- Reverses the drive to one jaw of a gripper, so that both jaws close together.
- Turns freely on a fixed brass bush, 4.95 mm across and 3.4 mm long, that stands on a flat plate with a washer on top.
- Driving pinion: 17 teeth, module 1.25, 20 degrees, 21.25 mm away; teeth 0.5 to 3.7 mm above the plate.
- Driven crank: 28 teeth, 28.125 mm away; teeth 0.2 to 3.2 mm above the plate.
- Must turn exactly as fast as the pinion, the other way.
- Tooth force: 38 N steady and 104 N at stall, in both directions.
- Runs dry and uncovered.
- Needed: 1,000 a year.

Equal speed means equal teeth: 17, which also fits both centre distances. Cut by a standard hob at 20 degrees, 17 teeth have practically no undercut.

The bush leaves 3.4 mm between plate and washer. I make the gear 3.2 mm wide, so it floats by 0.2 mm and still covers the crank's full 3 mm. The pinion sits a little higher and shares 2.8 mm of face. There a stalled servo bends the teeth at about 104 / (2.8 × 1.25 × 0.3) = 100 MPa. The force comes in both directions, so I choose 7075 for its margin.

It is a plain disc, 23.75 mm over the tips, turned, reamed to 5.03 mm and hobbed. It needs no hub, since the bush is the bearing. It is hard anodised, 0.03 mm thick, since the teeth run dry. Half of the layer grows outward on each side, which brings the bore to its finished 5 mm. The usual 0.05 mm layer in a bore reamed to 5 mm would leave no play on the bush.

The part in CadQuery (millimetres):

```python
"""Idler gear."""

import math
import cadquery as cq

MODULE = 1.25
PINION_TEETH = 17
BACKLASH = 0.12
PRESSURE_ANGLE = 20
PINION_X = MODULE * PINION_TEETH / 2
BORE = 5
GEAR_W = 3.2


def polar(r, degrees):
    return r * math.cos(math.radians(degrees)), r * math.sin(math.radians(degrees))


def flank(teeth):
    """Three points of the involute beside the gap that lies on +x, from the base circle to past the tips."""
    pitch_r, pressure = MODULE * teeth / 2, math.radians(PRESSURE_ANGLE)
    base_r, involute = pitch_r * math.cos(pressure), lambda a: math.tan(a) - a
    half = (math.pi * MODULE / 2 + BACKLASH) / (2 * pitch_r) - involute(pressure)
    return [polar(r, math.degrees(half + involute(math.acos(base_r / r)))) for r in (base_r, pitch_r, pitch_r + 1.2 * MODULE)]


def tooth_gap(teeth):
    """One gap: a hob leaves a flat root."""
    points = flank(teeth)
    mirrored = [(x, -y) for x, y in points]
    (foot_x, foot_y), root = points[0], MODULE * (teeth / 2 - 1.25)
    return (
        cq.Workplane("XY")
        .moveTo(*points[0])
        .threePointArc(points[1], points[2])
        .lineTo(*mirrored[2])
        .threePointArc(mirrored[1], mirrored[0])
        .lineTo(root, -foot_y * root / foot_x)
        .lineTo(root, foot_y * root / foot_x)
        .close()
        .extrude(GEAR_W)
    )


def make_idler_gear():
    """A tooth points along +x."""
    gap = tooth_gap(PINION_TEETH).val()
    gaps = (
        cq.Workplane("XY")
        .polarArray(0, 180, 360, PINION_TEETH)
        .eachpoint(lambda loc: gap.moved(loc))
    )
    return (
        cq.Workplane("XY")
        .circle(PINION_X + MODULE)
        .circle(BORE / 2)
        .extrude(GEAR_W)
        .cut(gaps)
    )


result = make_idler_gear()
```
